Inside a reactor case, a power supply lies on the floor and a hot reactor in its tray has to stand above it. Design the support between them; one per system, 25 a year. The origin is the middle of the bay on the floor's upper side.

- The tray's underside is at z = 102.75. The tray is 166 x 200 mm and takes M3 screws from below at (±40, 0).
- Its drain fitting, 9 mm across flats, hangs down at (-68, 76).
- The supply is 115 mm wide and 30 high, and runs from y = -119.5 to 95.5. Air from a fan behind must pass over it.
- The floor has M3 nuts at (±89, ±70), to be reached from above.
- A 120 x 62 mm circuit board stands upright on the left side. Its press-in standoffs need 4.2 mm holes at y = ±56, z = 35.75 and 89.75.
- A partition begins at x = 103.
- Load: 20 N of reactor and tray, and a 50 N push by hand.

Four pillars and a plate would carry the tray, but the board would then need a bracket of its own. A bridge folded from one 1.5 mm sheet of 5052 does both jobs: its left leg is the board's wall. Front and back stay open, so the fan's air runs straight through over the supply.

The top is 160 mm wide and 170 deep. The legs leave 157 mm inside for the 115 mm supply and its leads. Four bends turn the feet outwards to x = ±96, where a screwdriver reaches the floor screws past the legs. The partition stays 7 mm away.

With 70 N in the middle and the legs taken as hinges, the top sees 70 x 157/4 = 2,750 N mm. On a section modulus of 170 x 1.5²/6 = 64 mm³ that is 43 MPa, far below the sheet's yield of about 190, even without help from the tray.

An 11 mm hole passes the drain fitting, whose corners measure 10.4 mm. Two 3.4 mm holes take the tray's screws. The sheet stays uncoated, since it is hidden.

The model, in FreeCAD:

```python
"""Hot deck."""

import FreeCAD as App
import Part
from FreeCAD import Vector

CLEAR = {2.5: 2.9, 3: 3.4, 4: 4.5, 5: 5.5, 12: 12.5, 16: 16.5, 20: 20.5}
STANDOFF_D = 4.2
BOARD_EDGE = 4
CASE_Z = 6
CASE_T = 1.25
FLOOR_Z = CASE_Z + CASE_T
DECK_T = 1.5
DECK_W, DECK_D, DECK_TOP, DECK_FOOT, DECK_SCREWS = 160, 170, 120, 16, (89, 70)
TRAY = (166, 200, 10)
DRAIN_AT = (-68, 76)
TRAY_Z = DECK_TOP - TRAY[2]
HOT_TRAY_SCREWS = [(-40, 0), (40, 0)]
ZONE_BOARD = (120, 62)
ZONE_BOARD_Z = 70
UP = Vector(0, 0, 1)
LEFT = Vector(-1, 0, 0)
BOTH = (-1, 1)


def corners(x, y):
    return [(i * x, j * y) for i in BOTH for j in BOTH]


def board_holes(size):
    return corners(size[0] / 2 - BOARD_EDGE, size[1] / 2 - BOARD_EDGE)


def level(points, z):
    return [(x, y, z) for x, y in points]


def holes(shape, d, points, way, depth):
    """Holes whose mouths lie at the points and look along the way."""
    return shape.cut([Part.makeCylinder(d / 2, depth, Vector(*p), -way) for p in points])


def round_bends(shape, r, places):
    """Round the lengthwise edges that pass through the (x, z) places."""
    middles = [Vector(x, 0, z) for x, z in places]
    edges = [e for e in shape.Edges if any(e.CenterOfMass.distanceToPoint(m) < 0.01 for m in middles)]
    return shape.makeFillet(r, edges)


ZONE_STANDOFFS = [(y, ZONE_BOARD_Z + z) for y, z in board_holes(ZONE_BOARD)]
DECK_H = TRAY_Z - FLOOR_Z


def deck():
    """A bridge that carries the tray above the power supply, with the board on its left leg."""
    t, x, foot = DECK_T, DECK_W / 2, DECK_W / 2 + DECK_FOOT
    outline = [
        (-foot, 0), (-x + t, 0), (-x + t, DECK_H - t), (x - t, DECK_H - t), (x - t, 0), (foot, 0),
        (foot, t), (x, t), (x, DECK_H), (-x, DECK_H), (-x, t), (-foot, t),
    ]
    points = [Vector(px, -DECK_D / 2, pz) for px, pz in outline]
    section = Part.Face(Part.makePolygon(points + points[:1]))
    bridge = section.extrude(Vector(0, DECK_D, 0))

    # Inside radius of one thickness, outside radius of two
    bridge = round_bends(bridge, t, [(i * px, pz) for i in BOTH for px, pz in ((x, t), (x - t, DECK_H - t))])
    bridge = round_bends(bridge, 2 * t, [(i * px, pz) for i in BOTH for px, pz in ((x - t, 0), (x, DECK_H))])

    bridge = holes(bridge, CLEAR[3], level(corners(*DECK_SCREWS), t), UP, t)
    bridge = holes(bridge, STANDOFF_D, [(-DECK_W / 2, y, z - FLOOR_Z) for y, z in ZONE_STANDOFFS], LEFT, t)
    return holes(bridge, 11, [(*DRAIN_AT, DECK_H)], UP, t)


def make_hot_deck():
    return holes(deck(), CLEAR[3], level(HOT_TRAY_SCREWS, DECK_H), UP, DECK_T)


result = make_hot_deck()
Part.show(result)
```
